Please design the small post that holds the drone's dome. Six stand in a circle on the upper deck, so that's 900 a year.

Datum is the deck's top face and the hub's axis. An M3 screw comes up through the deck at radius 86.5 mm. On top, 23.8 mm above the deck, lies a flat ring with an M3 screw at the same radius. Outside is the dome's skirt: its inner face is at radius 93.4 mm at the deck and leans inward by 3° going up. One M3 screw comes in square to that skirt, 11.9 mm up, and must pull the thin skirt against the post without denting it. Motor plugs inside the circle reach out to radius 82 mm, so stay clear of them. Loads are only handling knocks on the dome.

Three M3 screws meet in this post, from below, above and outside, so it wants solid metal with threads. I saw it from 6.35 × 23.8 mm aluminium flat bar: the bar's height is already the post's height, and only two cuts are left. That width, 15/16 inch, is seldom stocked; with common 6.35 × 25.4 mm bar, one edge is first milled down to 23.8 mm.

The inner cut is square, at radius 82.5 mm, just clear of the plugs. The outer cut leans by 3° with the skirt and stops 0.1 mm short of it. The dome then leans as the face does and isn't drawn against its top or foot edge. But the skirt is round and the face flat, so it meets the two upright edges 0.05 mm before the middle. Deburr these edges, so that they don't mark the skirt. The post is 10.8 mm deep at the foot.

The end holes are drilled 7.5 mm deep and the dome's screw hole runs square to the leaning face. At least 2.5 mm of metal stays between the cross hole and the end holes, so no screw meets another.

The part in build123d (millimetres):

```python
"""Ring post. Carries the top ring and holds the dome. X points outward from the end screws' axis, which is POST_R from the hub's axis; Z = 0 is the deck's top face."""

import math
from build123d import *

M3 = 3
POST_R = 86.5
POST_H = 23.812
POST_W = 6.35
POST_BACK = 82.5
POST_THREAD = 6
DOME_R = 94.5
DOME_WALL = 1.1
DOME_DRAFT = 3
SKIRT_LEAN = math.tan(math.radians(DOME_DRAFT))
POST_FACE = DOME_R - DOME_WALL - POST_R - 0.1  # the post's outer face leans with the dome's skirt
POST_SCREW = Pos(POST_FACE - SKIRT_LEAN * POST_H / 2, 0, POST_H / 2) * Rot(0, 90 - DOME_DRAFT, 0)

with BuildPart() as post:
    with BuildSketch(Plane.XZ):
        Polygon((POST_BACK - POST_R, 0), (POST_FACE, 0), (POST_FACE - SKIRT_LEAN * POST_H, POST_H), (POST_BACK - POST_R, POST_H), align=None)
    extrude(amount=POST_W / 2, both=True)
    with Locations(Pos(0, 0, POST_H), Rot(180, 0, 0)):
        Hole(M3 / 2, POST_THREAD + 1.5)
    with Locations(POST_SCREW):
        Hole(M3 / 2)

result = post.part
```
